On the 2.3 mm steel shaft of a small brushed motor, this pinion drives the first gear of a robot vacuum's wheel: 41 plastic teeth of module 0.5, 20° pressure angle, profile shift −0.3, at 13.5 mm centre distance. Measured back from the shaft's end, the gear's teeth lie between 0.6 and 3.6 mm, with 0.15 mm of float either way, and the motor's bearing boss begins at 5 mm. The motor stalls at 22 mN m, runs free at 6,500 rpm and reverses often, in grease; 300,000 pinions are needed a year.

The centre distance leaves 2 × 13.5 / 0.5 − 41 = 13 teeth. That few would be undercut at 20°, so the profile is shifted out by 0.3 module, which also matches the gear's shift.

- Brass C360 machines quickly, carries heat away from the fastest mesh and runs well on plastic. The blank is reamed, then hobbed.
- The bore is 2.28 mm, a 0.02 mm press on the shaft, with a lead-in at the motor's end. No key or screw is needed for 22 mN m.
- The length is 4.2 mm. Flush with the shaft's end, it covers the gear's 3 mm face with 0.6 mm to spare at each side, more than the float, and stays 0.8 mm off the motor's boss.
- Between bore and tooth root 1.6 mm of brass remains.

The part in CadQuery (millimetres):

```python
"""Pinion. The shaft's end is at z = 37, and the motor lies toward lower z."""

from math import acos, asin, cos, degrees, hypot, pi, radians, sin, sqrt, tan
import cadquery as cq

MESHES = [(0.5, 13, 41), (0.6, 15, 42), (0.7, 13, 34), (0.8, 12, 30)]
SHIFT, BACKLASH, PRESSURE_ANGLE = 0.3, 0.12, 20                 # the pinions are shifted out, the wheels in
ROOT_FILLET = 0.4                                               # in modules
PINION_Z, PINION_BORE = (32.8, 37), 2.28
SHAFT_D = 2.3


def polar(r, angle, at=(0, 0)):
    return (at[0] + r * cos(radians(angle)), at[1] + r * sin(radians(angle)))


def lead_in(at, r, z, way, size=0.3):
    """The chamfer at the mouth of a hole of radius r that runs from z along way."""
    return cq.Solid.makeCone(r + size, r - 0.2, size + 0.2, cq.Vector(*at, z), cq.Vector(0, 0, way))


def teeth(module, count, shift, z):
    """An involute spur gear with filleted roots and a tooth on x; each gear gives half of the backlash."""
    pitch, alpha, blend = module * count / 2, radians(PRESSURE_ANGLE), module * ROOT_FILLET
    base, tip, root = pitch * cos(alpha), pitch + module * (1 + shift), root_radius(module, count, shift)
    involute = lambda r: tan(acos(min(base / r, 1))) - acos(min(base / r, 1))
    thick = module * (pi / 2 + 2 * shift * tan(alpha)) - BACKLASH / 2
    half = lambda r: degrees(thick / (2 * pitch) + involute(pitch) - involute(r))
    # the fillet meets the involute, or else the radial flank under the base circle
    centre = root + blend
    if centre > hypot(base, blend):
        foot, toe = hypot(base, sqrt(centre ** 2 - base ** 2) - blend), half(centre) + degrees(blend / base)
    else:
        foot, toe = sqrt(centre ** 2 - blend ** 2), half(base) + degrees(asin(blend / centre))
    radii = [foot + (tip - foot) * k / 6 for k in range(7)]
    edges = []
    for k in range(count):
        on = lambda r, angle: cq.Vector(*polar(r, 360 * k / count + angle), z)
        along = lambda angle: cq.Vector(*polar(1, 360 * k / count + angle + 90), 0)
        edges += [cq.Edge.makeTangentArc(on(root, -toe), along(-toe), on(foot, -half(foot))),
                  cq.Edge.makeSpline([on(r, -half(r)) for r in radii]),
                  cq.Edge.makeThreePointArc(on(tip, -half(tip)), on(tip, 0), on(tip, half(tip))),
                  cq.Edge.makeSpline([on(r, half(r)) for r in radii[::-1]]),
                  cq.Edge.makeTangentArc(on(root, toe), along(toe) * -1, on(foot, half(foot))),
                  cq.Edge.makeThreePointArc(on(root, toe), on(root, 180 / count), on(root, 360 / count - toe))]
    return cq.Wire.assembleEdges(edges)


def root_radius(module, count, shift):
    return module * (count / 2 - 1.25 + shift)


def make_pinion():
    module, count, _ = MESHES[0]
    start, length = PINION_Z[0], PINION_Z[1] - PINION_Z[0]
    bore = cq.Workplane("XY", origin=(0, 0, start)).circle(PINION_BORE / 2).extrude(length)
    return (
        cq.Workplane("XY", origin=(0, 0, start))
        .add(teeth(module, count, SHIFT, start))
        .toPending()
        .extrude(length)
        .cut(bore)
        .cut(cq.Workplane(obj=lead_in((0, 0), SHAFT_D / 2, start, 1)))
    )


result = make_pinion()
```
